Small circuit boards in a motor drive stand on live copper bars. Their legs both carry the board and connect it. Each drive has ten, so 20,000 a year are needed.

Datum: the centre of an M4 thread in the bar's face.

- An M4 screw with a lock washer, both 8 mm across, clamps the leg to the bar. The screwdriver comes from the front.
- The board's rear face is 10 mm above the bar, and its edge is 6 mm from the thread's centre.
- The board is 1.6 mm thick. It has two plated holes, 2 mm wide and 5 mm apart, in a line 9.5 mm from the thread's centre.
- The leg is soldered there, and must not twist in its holes.
- Current: up to 2 A.
- Cabinet air, with vibration.

At 20,000 a year a progressive die pays, so the leg is one strip of brass, 0.8 mm thick and 10 wide, with a single bend. Brass solders well, conducts, and gives a little under vibration instead of loading the joints. Tin matches the bar's own plating and helps the solder.

The foot lies flat on the bar with a 4.5 mm hole. It runs 5.5 mm past the centre, which backs the whole 8 mm washer. The upright stands at 9.5 mm, so the screw stays in the open beside the board's edge.

The upright ends at 10 mm in shoulders, on which the board rests. Two pins, 1.6 × 0.8 mm, go on for 3 mm and show 1.4 mm beyond the board for the solder. Their diagonal is 1.8 mm, which enters a 2 mm hole. With two pins the leg can't turn.

The model, in FreeCAD:

```python
"""Filter leg."""

import math
import FreeCAD as App
import Part
from FreeCAD import Vector

CLEAR = {2.2: 2.4, 2.5: 2.8, 2.9: 3.2, 3: 3.4, 4: 4.5, 4.2: 4.5, 5: 5.5, 6: 6.6, 8: 9, 10: 11}
FILTER_LIFT = 10
LEG_T = 0.8
LEG_W = 10
LEG_REACH = 9.5
LEG_TOE = 5.5
LEG_PIN = (1.6, 3)
LEG_PIN_X = (-2.5, 2.5)


def bent(toe, reach, lift, t, width):
    """Sheet t thick along a middle line with a square bend of inside radius t."""
    x = -width / 2
    inner, outer = reach - t / 2, reach + t / 2
    bend = Vector(x, inner - t, 2 * t)
    diagonal = Vector(0, math.sqrt(0.5), -math.sqrt(0.5))

    toe_bottom = Vector(x, -toe, 0)
    outer_start = Vector(x, bend.y, 0)
    outer_end = Vector(x, outer, bend.z)
    top_outer = Vector(x, outer, lift)
    top_inner = Vector(x, inner, lift)
    inner_start = Vector(x, inner, bend.z)
    inner_end = Vector(x, bend.y, t)
    toe_top = Vector(x, -toe, t)

    section = Part.Wire([
        Part.LineSegment(toe_bottom, outer_start).toShape(),
        Part.Arc(outer_start, bend + diagonal * (2 * t), outer_end).toShape(),
        Part.LineSegment(outer_end, top_outer).toShape(),
        Part.LineSegment(top_outer, top_inner).toShape(),
        Part.LineSegment(top_inner, inner_start).toShape(),
        Part.Arc(inner_start, bend + diagonal * t, inner_end).toShape(),
        Part.LineSegment(inner_end, toe_top).toShape(),
        Part.LineSegment(toe_top, toe_bottom).toShape(),
    ])
    return Part.Face(section).extrude(Vector(width, 0, 0))


def make_filter_leg():
    leg = bent(LEG_TOE, LEG_REACH, FILTER_LIFT, LEG_T, LEG_W)
    pin_w, pin_h = LEG_PIN
    pins = [
        Part.makeBox(pin_w, LEG_T, pin_h, Vector(x - pin_w / 2, LEG_REACH - LEG_T / 2, FILTER_LIFT))
        for x in LEG_PIN_X
    ]
    leg = leg.multiFuse(pins).removeSplitter()
    return leg.cut(Part.makeCylinder(CLEAR[4] / 2, LEG_T))


result = make_filter_leg()
Part.show(result)
```
